Please design the holder for the second lens of a microscope objective. It is one of a stack of cells in a 15.0 mm bore, clamped from above. Zero is the top of the spacer it rests on, 13.0 mm in bore and faced at assembly to set the air gap below.

- Own lens: 5.8 mm diameter, 1.7 mm thick, radii 4.25 mm above and 8.2 mm below, both domed upwards, lower vertex at -3.3 mm, clear opening 5.2 mm.
- Below: the front cell's hollow, 7.4 mm wide at -4.1, widening at 45 degrees to 10.6 mm at -2.5, then straight.
- Above: the next cell rests at +0.8 mm. Its 7.6 mm lens hangs down to -1.4 mm, and both move 0.1 mm sideways in centring.

The lens must be centred by the bore without individual fitting. Dry, 10 to 40 C; stray light matters. 2,000 a year.

Two lenses have to come within 0.2 mm of each other here. So this cell is a cup that hangs from a flange: its own lens sits in the bottom, and the next one reaches into it from above.

The flange is 14.97 mm in diameter, for 0.03 mm of play in the bore, and 0.8 mm thick, the distance to the next cell. It is turned in one chucking with the lens seat, which keeps the lens true without fitting. The seat is 5.84 mm wide, with 0.02 mm all round for cement, and the lens's dome bears on a ledge with a 5.2 mm opening.

The 8.2 mm upper hollow clears the 7.6 mm lens by 0.3 mm, of which centring uses 0.1, and leaves 0.9 mm of wall. The bottom tapers at 45 degrees and stays 0.2 mm from the front cell, so only the spacer sets the height.

It is C360 brass, blackened against stray light.

The model, in build123d:

```python
"""Meniscus cell. Its origin is the middle of its underside, 3.8 below the top of the spacer.

The names in _Z and the lens's z are heights above the objective's tip, which lies 6.3 below the top of the spacer.
"""

import math
from build123d import *

MENISCUS_FLANGE_Z = 6.3
LOWER_CELL_Z = 7.1
EDGE = 0.15             # broken edge
BORE_D = 15.0           # centres the whole stack
CELL_D = BORE_D - 0.03
CEMENT = 0.04           # play of a lens in its seat, filled with epoxy that bears oil and ethanol
MENISCUS = dict(d=5.8, clear=5.2, z=3.0, t=1.7, lower=-8.2, upper=-4.25)
NEST_D = 7.4
NEST_TOP_D = 10.0
MENISCUS_CELL_Z = 2.5
HOLLOW_D, HOLLOW_H = 8.2, 2.9                       # room round the next cell's lens


def sag(radius, d):
    """How far a lens face lies above its vertex at diameter d."""
    return radius - math.copysign(math.sqrt(radius**2 - d**2 / 4), radius) if radius else 0


def lens_seat(lens, base):
    """Bore of a cell whose underside is at base: the seat, and the ledge that the lens's upper face bears on."""
    ledge = lens["z"] + lens["t"] + sag(lens["upper"], lens["clear"]) - base
    return [(lens["d"] + CEMENT, 0), (lens["d"] + CEMENT, ledge), (lens["clear"], ledge)]


def barrel(d, bottom, top, edge=EDGE):
    """A cylinder with both edges broken."""
    return [(d - 2 * edge, bottom), (d, bottom + edge), (d, top - edge), (d - 2 * edge, top)]


CONE_H = (NEST_TOP_D - NEST_D) / 2
MENISCUS_H, MENISCUS_FLANGE_AT = LOWER_CELL_Z - MENISCUS_CELL_Z, MENISCUS_FLANGE_Z - MENISCUS_CELL_Z
MENISCUS_CELL = (       # cone, flange; lens seat, hollow
    [(NEST_D, 0), (NEST_TOP_D, CONE_H), (NEST_TOP_D, MENISCUS_FLANGE_AT)] + barrel(CELL_D, MENISCUS_FLANGE_AT, MENISCUS_H),
    lens_seat(MENISCUS, MENISCUS_CELL_Z) + [(MENISCUS["clear"], MENISCUS_H - HOLLOW_H), (HOLLOW_D, MENISCUS_H - HOLLOW_H), (HOLLOW_D, MENISCUS_H)])


def turned(outside, bore):
    """The blank of a round piece: its half section, revolved."""
    with BuildPart() as blank:
        with BuildSketch(Plane.XZ):
            Polygon(*[(d / 2, z) for d, z in outside + bore[::-1]], align=None)
        revolve(axis=Axis.Z)
    return blank.part


result = turned(*MENISCUS_CELL)
```
